We need the short output shaft that turns a floor washer's roller: 440 rpm, 0.62 N m in normal work, 1.0 N m in a jam. Wash water reaches its inner end.

Distances are along the axis from the inner face of the inner bearing, positive toward the pulley.
- Two bearings, 8 × 16 × 5: at 0 to 5 and 14.7 to 19.7. Their outer rings are glued into the housing. Their inner rings must not creep.
- Lip seal for 8 mm: −4.1 to −0.1.
- Plastic driving dog: D-shaped bore, 8 mm with its flat 3 mm from the centre, from −16.2 to −5.2. Its end wall is 1.5 mm thick with a 3.3 mm hole for an M3 × 6 screw.
- Steel pulley, pressed on: D-shaped bore, 7.97 mm with its flat 2.99 mm from the centre, from 20.15 to 26.05.
- A cover lies at 26.8.

The belt pulls up to 68 N at the pulley. Yearly need: 300,000.

The shaft stands in detergent at one end, and with dirt in the wash water the seal's lip needs at least 45 HRC under it. So I took 420, the stainless of table knives, hardened to about 50 HRC. 303, the free-cutting stainless, is quicker to cut in large numbers and resists rust better, but it has about 20 HRC and can't be hardened by heat. The shaft is turned from bar and tapped, the flats are milled, it is hardened, and the seats are ground to 8.001 to 8.007 mm so that the bearings press on. It is tempered at only about 200 °C, because a much hotter temper would cost it rust resistance.

Between the bearings a 10 mm collar, 9.7 mm long, gives each inner ring a shoulder and fixes the shaft endways. A grinding wheel can't leave a sharp corner there, and the rings' own corners clear a radius of only 0.2 mm. So an undercut 0.3 mm deep and 1 mm wide is turned into the seat at each end of the collar, before hardening. Its root is rounded to 0.3 mm, which stays below the seat and so clear of the ring. The whole shaft is 42.5 mm long and stops 0.5 mm short of the cover.

Both flats lie 3 mm from the centre, on the same side. The inner one ends at −5.2, before the seal, so the lip runs on a full round. The outer one starts past the bearing. An M3 thread 6.5 mm deep in the inner end holds the dog; its screw reaches in 4.5 mm.

The weakest place is the tapped flat. Counted as a 6 mm round with a 3 mm hole, it sees 25 MPa at 1.0 N m. The undercuts, 7.4 mm across, see 13 MPa in twist and at most 11 MPa in bending from the belt's pull, so strength doesn't ask for a harder steel. Only the seal does.

The part in CadQuery (millimetres):

```python
"""Drive shaft of 420 stainless, hardened to about 50 HRC, with z along its axis toward the pulley. The inner face of the inner bearing, the brief's zero, is at z = 105.2."""

import cadquery as cq

BELT_X = 126.2
NOSE_END = 101
BEARING_X = (105.2, 119.9)
SHAFT_X = (89, 131.5)
SHAFT_SEAT = 8.005
SHAFT_FLAT = 3
SHAFT_COLLAR = 10
RELIEF_W, RELIEF_T = 1, 0.3  # undercuts beside the collar, where the grinding wheel runs out; the root's radius equals the depth

SHAFT_FLATS = [(SHAFT_X[0], NOSE_END - 1), (BELT_X - 0.85, SHAFT_X[1])]
SHAFT_TAPPED, SHAFT_DRILLED = 6.5, 9  # M3 in the dog's end

(start, end), (near, far), r = SHAFT_X, BEARING_X, SHAFT_SEAT / 2
root = r - RELIEF_T

shaft = (
    cq.Workplane("XZ")
    .moveTo(0, start)
    .lineTo(r - 0.4, start)
    .lineTo(r, start + 0.4)
    .lineTo(r, near + 5 - RELIEF_W)
    .lineTo(root, near + 5 - RELIEF_W + RELIEF_T)
    .lineTo(root, near + 5 - RELIEF_T)
    .tangentArcPoint((r, near + 5), relative=False)
    .lineTo(SHAFT_COLLAR / 2, near + 5)
    .lineTo(SHAFT_COLLAR / 2, far)
    .lineTo(r, far)
    .tangentArcPoint((root, far + RELIEF_T), relative=False)
    .lineTo(root, far + RELIEF_W - RELIEF_T)
    .lineTo(r, far + RELIEF_W)
    .lineTo(r, end - 0.4)
    .lineTo(r - 0.4, end)
    .lineTo(0, end)
    .close()
    .revolve(360, (0, 0, 0), (0, 1, 0))
)

for z0, z1 in [(start - 1, SHAFT_FLATS[0][1]), (SHAFT_FLATS[1][0], end + 1)]:
    shaft = shaft.cut(
        cq.Workplane("XY", origin=(SHAFT_FLAT, 0, z0))
        .box(5 - SHAFT_FLAT, 10, z1 - z0, centered=(False, True, False))
    )

bore = (
    cq.Workplane("XZ")
    .polyline([
        (0, start - 1),
        (1.5, start - 1),
        (1.5, start + SHAFT_TAPPED),
        (1.25, start + SHAFT_TAPPED),
        (1.25, start + SHAFT_DRILLED),
        (0, start + SHAFT_DRILLED + 0.75),
    ])
    .close()
    .revolve(360, (0, 0, 0), (0, 1, 0))
)

result = shaft.cut(bore)
```
